A CPU cooler's fins come in three packs side by side; this is the left one, and it should shed about 50 W of 180 W into air blown from the front. Measure from its front edge and the deck it is soldered to. Two straight 6 mm heat pipes cross it, 7.5 mm back and 30 mm up, and 16.5 mm back and 50 mm up, and must be soldered in. Two more bend up inside it. They leave the deck 25.5 and 34.5 mm back and lean rearwards to 42.7 mm back at 50 mm up, and 51 mm back at 30 mm up. The pack has 28 mm of width beside the middle pack and 67 mm of height, and must end 61 mm back to clear a screwdriver. Air must not escape at the top. 50,000 packs a year.

I use 15 fins of 0.3 mm aluminium 1050 at 1.5 mm pitch, each 60 x 60 mm, which makes a pack 22.5 mm wide. A progressive die suits the 750,000 fins a year, and nickel plating lets them take solder.

The top and bottom edges fold over to the next fin. They set the pitch, close the channels, and give the deck a surface to solder to. Dovetail hooks in the folds, 7.5 mm from the front and rear, lock fin to fin.

The straight pipes pass through 6.1 mm holes with collars. A 2 mm notch opens upwards from each hole, so that solder paste can be laid on the pipe after threading. The two bends need a slot open at the bottom, because the pipes are pushed in from the side. The bottom fold stops on both sides of it.

The part in CadQuery (millimetres):

```python
"""Left fins. A pack of fins along z, towards the middle pack, each with its folds and collars, and hooked into the next.

x runs rearwards, with the front edge at -13.5, and y runs up from the deck; PIPES and fin_shape call these two y and z.
"""

import cadquery as cq

PIPES = [(-6, -6, 30, 1, 33), (3, 3, 50, 1, 22), (12, 29.2, 50, -1, 0), (21, 37.5, 30, -1, 0)]  # y at the deck, y and z of the upper leg, the side that bends (-1 is left), and an angle that is not used here
PIPE_HOLE = 6.1
FIN_T, FIN_PITCH, FIN_H, FIN_FRONT, FIN_REAR = 0.3, 1.5, 60, -13.5, 46.5
FIN_COUNTS, FOLD_R = (15, 22, 15), 0.25
LOCK_IN, LOCK_GAP = 7.5, 0.8  # two rows of locks
LOCK_NECK, LOCK_HEAD, LOCK_L, LOCK_PLAY = 1.8, 2.6, 0.7, 0.06  # the form of their hooks
SLOT_W = 7.4
FEED_W, FEED_TOP = 2, 5.2  # a notch opens into each pipe hole; solder paste is laid through it, on the pipe


def outline(corners):
    """A face from corners (x, y) or (x, y, radius)."""
    points = [c[:2] for c in corners]
    sketch = cq.Sketch().polygon([*points, points[0]])
    for x, y, r in (c for c in corners if len(c) == 3):
        sketch = sketch.reset().vertices(cq.selectors.NearestToPointSelector((x, y, 0))).fillet(r)
    return sketch.reset()


def fin_shape(side):
    """Outline, folded edges, pipe holes and locks (y, z) of a fin that is slotted for the bends on that side."""
    s, k = SLOT_W / 2, FEED_W / 2

    def crown(y, z):
        return [(y - s, z + s, 2.6), (y - k, z + s), (y - k, z + FEED_TOP, 0.9), (y + k, z + FEED_TOP, 0.9), (y + k, z + s), (y + s, z + s, 2.6)]

    (f2, y2, z2), (f3, y3, z3) = (p[:3] for p in PIPES[2:])
    slot = [(f2 - s, 0), (y2 - s, z2), *crown(y2, z2), (y2 + s, z3 + s, 0.6), *crown(y3, z3)[1:], (y3 + s, z3 - 2, s), (f3 + s + 1.5, 0)]
    corners = [(FIN_FRONT, 0), *slot, (FIN_REAR, 0), (FIN_REAR, FIN_H), (FIN_FRONT, FIN_H)]
    # The folds are broken at the locks, and the bottom one at the slot
    mouth = [slot[0][0] - 0.5, slot[-1][0] + 0.5]
    locks = [(y, z) for y in (FIN_FRONT + LOCK_IN, FIN_REAR - LOCK_IN) for z in (0, FIN_H)]
    folds = []
    for edge, breaks in ((FIN_H, []), (0, mouth)):
        ends = sorted([FIN_FRONT, FIN_REAR, *breaks, *[y + way * LOCK_GAP / 2 for y, z in locks if z == edge for way in (-1, 1)]])
        folds += [(start, end, edge) for start, end in zip(ends[::2], ends[1::2])]
    return corners, folds, [(y, z) for _, y, z, bends, _ in PIPES if bends != side], locks


def keyholes(holes, height, grow=0):
    """The pipes' holes with their notches for the solder."""
    reach, width = FEED_TOP - FEED_W / 2, FEED_W + 2 * grow
    notches = (
        cq.Workplane()
        .pushPoints([(y, z + reach / 2) for y, z in holes])
        .slot2D(reach + width, width, 90)
        .extrude(height)
    )
    return cq.Workplane().pushPoints(holes).circle(PIPE_HOLE / 2 + grow).extrude(height).union(notches)


def hooks(locks, play=0):
    """Each lock's two dovetail hooks on the edge of a fold or, with play, their sockets in the next fin."""
    corners = [(LOCK_GAP / 2, 0), (LOCK_NECK / 2 + play, 0), (LOCK_HEAD / 2 + play, LOCK_L), (LOCK_GAP / 2, LOCK_L)]
    pair = cq.Workplane("XZ").polyline(corners).close().extrude(-FIN_T).mirror("YZ", union=True)
    return cq.Workplane().pushPoints([(y, max(z - FIN_T, 0)) for y, z in locks]).eachpoint(pair.val())


side = -1

corners, folds, holes, locks = fin_shape(side)
count = FIN_COUNTS[side + 1]

plate = cq.Workplane().placeSketch(outline(corners)).extrude(FIN_T).cut(keyholes(holes, FIN_T))

fin = plate
for start, end, z in folds:
    fin = fin.union(
        cq.Workplane(origin=(start, max(z - FIN_T, 0), 0)).box(end - start, FIN_T, FIN_PITCH, centered=False)
    )
# the collar runs on round the notch
fin = fin.union(keyholes(holes, FIN_PITCH, FIN_T).cut(keyholes(holes, FIN_PITCH)))
fin = fin.edges("|X and >Y and <Z").fillet(FOLD_R)

# the hooks of the fin before lie in its sockets
locked = fin.cut(hooks(locks, LOCK_PLAY)).union(hooks(locks))

pack = fin.union(
    cq.Workplane().pushPoints([(0, 0, k * FIN_PITCH) for k in range(1, count)]).eachpoint(locked.val())
)

result = pack
```
